- Job: carries the drive rack under the moving table of a large laser cutter, and a measuring tape beside it.
- Datum: underside of the table's middle beam, a steel tube 80 wide with a 5 mm wall. Depths are measured down from it.
- Rack: 29 x 29 mm, teeth down, back at 20 mm depth. M8 screws pass through its side at 31 mm depth, every 156 mm. Three equal supports share its 4,680 mm.
- Tape: 10 mm wide, on the side away from the rack, centred at 15 mm depth. Its reading head is set to suit.
- Below: the pinion's end washer passes beside the rack, its top at 58 mm depth. The pinion itself, 28 mm wide and centred on the rack, reaches up to 43 mm depth.
- Load: 12 kN along the rack at peak, with 4.4 kN pushing it up, away from the pinion.
- The rack must run straight after the table is welded.
- 60 a year.

The rack needs a straight side seat and something solid behind its back.

- **Form:** a flat bar of S235, 1,560 mm long and 45 mm deep, welded under the beam. It ends 13 mm above the pinion's washer. But the pinion's teeth reach 2 mm higher than its lower edge, and would pass a square edge with only 0.5 mm to spare. That is too little along a welded table, and they might rub: so the seat's lower edge has a 4 x 4 mm chamfer, which leaves the teeth 1.8 mm.
- **Shoulder:** the top 20 mm stands 4 mm proud of the seat. The rack's back bears on it, so the 4.4 kN goes into steel and not into the screws.
- **Thickness:** 20 mm at the seat gives the M8 threads depth. Ten screws share 12 kN, 1.2 kN each, which the clamped joint carries by friction.
- **Process:** sawn bar, with seat, shoulder, chamfer and tape face milled after the table is welded and stress-relieved. Faces finished earlier would move with the weld heat. With the table upside down the bar stands up, and an end mill reaches both sides, and a chamfer mill the edge, in one set-up.
- **Tape:** the plain rear face is wide enough for it and runs parallel to the seat.

The model, in FreeCAD:

```python
"""X rack pad. y points up, with the beam's underside on y = 0. The rack lies on z = 0, its back against the shoulder; the tape runs along the other face."""

import FreeCAD as App
import Part
from FreeCAD import Vector

CROSS_TOP = 250
SHOULDER = 4
X_MODULE, X_TEETH, X_RACK = 3, 22, (4680, 29, 29)  # rack: length, width, height over the teeth
RACK_PITCH = 156
X_RACK_HOLE = (8, 11, 9)
DRIVE_AXIS = 124
DRIVE_SEAT_T, SHIM_T = 12, 5  # the shim is ground until the pinion has its backlash
X_PINION_Z = CROSS_TOP + DRIVE_SEAT_T + SHIM_T + DRIVE_AXIS
X_RACK_BACK = X_PINION_Z + X_MODULE * X_TEETH / 2 + X_RACK[2] - X_MODULE
TABLE_TOP = 700
GRID_T = 18
GRID_SEAT, TABLE_CROSS, TABLE_TUBE = (40, 12), (60, 80, 3), (80, 120, 5)
DECK_Z = TABLE_TOP - GRID_T - GRID_SEAT[1]
TABLE_UNDER = DECK_Z - TABLE_CROSS[1] - TABLE_TUBE[1]
X_RACK_PAD, X_RACK_PAD_L = (20, 45), X_RACK[0] // 3
X_RACK_PAD_CHAMFER = 4  # on the seat's lower edge, which the pinion's teeth pass
UP = Vector(0, 0, 1)


def row(pitch, count):
    return [(k - (count - 1) / 2) * pitch for k in range(count)]


def drill(shape, points, face, d, depth):
    """Holes from points on a face that looks the way `face`."""
    return shape.cut([Part.makeCylinder(d / 2, depth, p, -face) for p in points])


def block(x, y, z):
    return Part.makeBox(abs(x[1] - x[0]), abs(y[1] - y[0]), abs(z[1] - z[0]), Vector(min(x), min(y), min(z)))


def rack_holes(length):
    return row(RACK_PITCH, length // RACK_PITCH)


X_RACK_SCREW_Z = X_RACK_BACK - X_RACK_HOLE[1]

ends = (-X_RACK_PAD_L / 2, X_RACK_PAD_L / 2)
pad = block(ends, (-X_RACK_PAD[1], 0), (-X_RACK_PAD[0], 0))
pad = pad.fuse(block(ends, (X_RACK_BACK - TABLE_UNDER, 0), (0, SHOULDER))).removeSplitter()
seat_edge = Vector(0, -X_RACK_PAD[1], 0)
pad = pad.makeChamfer(X_RACK_PAD_CHAMFER, [e for e in pad.Edges if e.CenterOfMass.distanceToPoint(seat_edge) < 0.01])
pad = drill(pad, [Vector(x, X_RACK_SCREW_Z - TABLE_UNDER, 0) for x in rack_holes(X_RACK_PAD_L)], UP, 8, X_RACK_PAD[0])

result = pad
Part.show(result)
```
